Water pushes and pulls the hind half of a toy dog by this piston rod, 18.7 mm each way. The usual force is 0.35 N, and about 5 N when something jams. Datum is the hip peg's axis, on the rod's centre line.

With the piston home, the cylinder's floor is 55.5 mm ahead. The bore is 7.0 mm there and 7.2 mm at its mouth, where a collar with a 4.4 mm hole begins 36.1 mm from the floor. A soft cap, 6 mm long, stretches over the rod's front end; its socket has a 1.9 mm neck 1.5 mm long, widens to 2.9 mm and is 2.8 mm deep. The hip's hexagon peg, 4.08 mm over corners and 5.5 mm long, comes down from 3.6 mm above the centre line. A tail 4 mm thick with a 4 mm hole hangs on the left, 9.5 mm behind the datum. The yearly need is 100,000.

The cap fills 6 mm of the 55.5, so the rod ends 49.5 mm ahead of the hip. It is round and 4 mm thick, with 0.2 mm all round in the collar. Even with its rear end free it would take nearly 30 N to buckle, so ABS is ample for 5 N.

A knob fills the cap's socket. Behind it stand two flanges of 6.85 mm. The first backs the cap. The second, ending 6.7 mm behind it, keeps the rod straight in the bore and catches the collar, so the piston can't be pulled out. That leaves 23.4 mm of travel for the 18.7 needed.

The rear is a 7 mm square block with a 4 mm hole that the hip's peg grips, and a hexagon peg 4 mm long for the tail. The block is cored from above and below to a 1.4 mm web, because a solid lump would sink.

The mould parts flat through the middle. The seam on the rod does no harm, as only the cap seals.

The part in CadQuery (millimetres):

```python
"""Dog rod. Like a syringe's plunger it is free to twist in its barrel; the floor keeps the hind wheels level."""

import math
import cadquery as cq

pitch, hole_d = 7, 4
half = pitch / 2                    # half a beam's width, and the radius of its ends
wall, lead, taper = 1.5, 0.3, 1
grip = 0.08
land = 2.8

rod_d, piston_d, piston_t, rod_guide = 4, 6.85, 1.2, 5.5
knob = [(1, 0), (1, -1.5), (1.45, -1.5), (1.45, -2.2), (1.1, -2.8), (0, -2.8)]   # on the rod's end, inside the cap
dog_rod_length, rod_head = 49.5, (-4.5, 13)
tail_at = 9.5
tail_t = 4


def piston(length):
    """A round rod along -X from the origin, with a guide flange and, at -length, the knob for the cap."""
    r = piston_d / 2
    profile = [
        *knob[::-1],
        (r, 0), (r, piston_t), (rod_d / 2, piston_t),
        (rod_d / 2, rod_guide), (r, rod_guide), (r, rod_guide + piston_t), (rod_d / 2, rod_guide + piston_t),
        (rod_d / 2, length - 2), (0, length - 2),
    ]
    return (
        cq.Workplane("XY")
        .polyline([(z - length, x) for x, z in profile])
        .close()
        .revolve(360, (0, 0), (1, 0))
    )


def coring(rim=1.3, corner=0.55, web=0.7):
    """What the head loses on its lower side: all but a rim and a boss round the hole."""
    x, y = rod_head[1] - rim - corner, half - rim - corner
    boss = hole_d / 2 + wall + corner - 0.1
    start = math.sqrt(boss**2 - y**2)
    return (
        cq.Workplane("XY", origin=(0, 0, -half))
        .moveTo(start, -y)
        .lineTo(x, -y)
        .lineTo(x, y)
        .lineTo(start, y)
        .threePointArc((boss, 0), (start, -y))
        .close()
        .offset2D(corner, "arc")
        .extrude(half - web, taper=taper)
    )


def bore():
    """A through hole with a lead-in at both mouths. It grips on a straight land, and has draft before it."""
    r = hole_d / 2
    flare = r + (half - land) * math.tan(math.radians(0.7))
    side = [(r + lead, half), (flare, half - lead), (r, land)]
    return (
        cq.Workplane("XZ")
        .polyline([(0, half), *side, *[(x, -z) for x, z in side[::-1]], (0, -half)])
        .close()
        .revolve(360, (0, 0), (0, 1))
    )


# The head, with draft both ways from its middle
shape = cq.Sketch().rect(rod_head[1] - rod_head[0], 2 * half).vertices().fillet(0.6)
head = (
    cq.Workplane("XY", origin=(sum(rod_head) / 2, 0, 0))
    .placeSketch(shape)
    .extrude(half, taper=taper)
)
head = head.union(head.mirror("XY", (0, 0, 0)))

pocket = coring()
head = head.cut(pocket).cut(pocket.mirror("XY", (0, 0, 0)))

# The kit's hexagon peg. It grips a round hole with its corners, which crush a little and so spare the hole's wall.
root = 0.5
peg = (
    cq.Workplane("XZ", origin=(tail_at, root - half, 0))
    .polygon(6, hole_d + grip)
    .extrude(root + tail_t)
    .faces("<Y")
    .chamfer(hole_d / 10)
)

result = piston(dog_rod_length).union(head).cut(bore()).union(peg)
```
